This stem turns the ball of a water valve from a lever. Heights are from the ball's centre.

- Ball: slot 5 mm wide, floor at 12.3, top of ball at 15.5.
- Neck: 9.5 mm hole from 18 to 19.5, with a 12.8 mm recess below it. A thrust washer, 0.8 mm thick with a 9.6 mm bore, goes under the hole.
- Packing, 9.42 mm bore, from 19.5 to 22.5; gland nut above, 9.6 mm bore, up to 32.6.
- Lever: underside at 33, 2.66 mm thick, hole 8.6 mm round with flats 5.1 mm apart, square to the slot. A 1.2 mm washer and a 6.8 mm high M8 nut clamp it.

Pressure, 62 bar in test, must never eject the stem, even with everything above removed. It can be fitted through the chamber, which has 32.4 mm clear. Torque: 6 N m. Yearly need: 200,000.

Fitting from inside allows a collar that can't get out: 12.5 mm wide under a 9.5 mm hole. At 62 bar the stem pushes up with 6.2 x 70 = 434 N, which the collar passes to the thrust washer.

That route limits the length. From tang to tip the stem is 31.2 mm, short enough to stand upright in the chamber.

I turn it from C360 bar, with a fine finish where the packing rubs, and mill the flats and tang. The shank is 9.44 mm, a running fit. The tang is 4.8 mm thick and stops 0.3 mm above the slot's floor, so the seats, not the stem, centre the ball.

At 33 mm a step carries the lever, and a short cone below it leads the packing on. The key is 8.5 mm round with flats 5 mm apart. At 6 N m its peak bearing stress is about 305 MPa, close to yield, so the clamped nut's friction is a welcome help.

The part in CadQuery (millimetres):

```python
"""Stem."""

import cadquery as cq

SLOT_W, SLOT_FLOOR = 5, 12.3
STEM_TOP, STEM_FLATS, STEM_CHAMFER = 43.8, 5, 0.7
STEM_THREAD = 8
KEY_D, KEY_H = 8.5, 2.5  # the plain part of the flats, inside the lever
STEM_HOLE = 9.5
STEM_D = STEM_HOLE - 0.06  # a running fit in the neck
STEP_D, STEP_CONE = 9.2, 0.5  # the lever's step, and the cone below it that leads the packing on
TANG_W, TANG_Z = SLOT_W - 0.2, SLOT_FLOOR + 0.3  # the play lets the seats centre the ball
HEAD_D, HEAD_Z, HEAD_T = 12.5, 15.7, 1.5  # the collar that keeps the stem from blowing out
LEVER_Z = 33

# Threaded top, with the flats that key the lever
top = (
    cq.Workplane("XY", origin=(0, 0, LEVER_Z))
    .circle(STEM_THREAD / 2)
    .extrude(STEM_TOP - LEVER_Z)
    .faces(">Z")
    .chamfer(STEM_CHAMFER)
    .union(cq.Workplane("XY", origin=(0, 0, LEVER_Z)).circle(KEY_D / 2).extrude(KEY_H))
    .intersect(cq.Workplane("XY").box(HEAD_D, STEM_FLATS, 3 * STEM_TOP))
)

# Shank, collar and tang
shank = (
    cq.Workplane("XZ")
    .polyline([
        (0, HEAD_Z),
        (HEAD_D / 2, HEAD_Z),
        (HEAD_D / 2, HEAD_Z + HEAD_T),
        (STEM_D / 2, HEAD_Z + HEAD_T),
        (STEM_D / 2, LEVER_Z - STEP_CONE),
        (STEP_D / 2, LEVER_Z),
        (0, LEVER_Z),
    ])
    .close()
    .revolve(360, (0, 0, 0), (0, 1, 0))
)
tang = (
    cq.Workplane("XY", origin=(0, 0, TANG_Z))
    .circle(HEAD_D / 2)
    .extrude(HEAD_Z - TANG_Z)
    .intersect(cq.Workplane("XY").box(TANG_W, 2 * HEAD_D, 3 * STEM_TOP))
)

result = shank.union(top).union(tang)
```
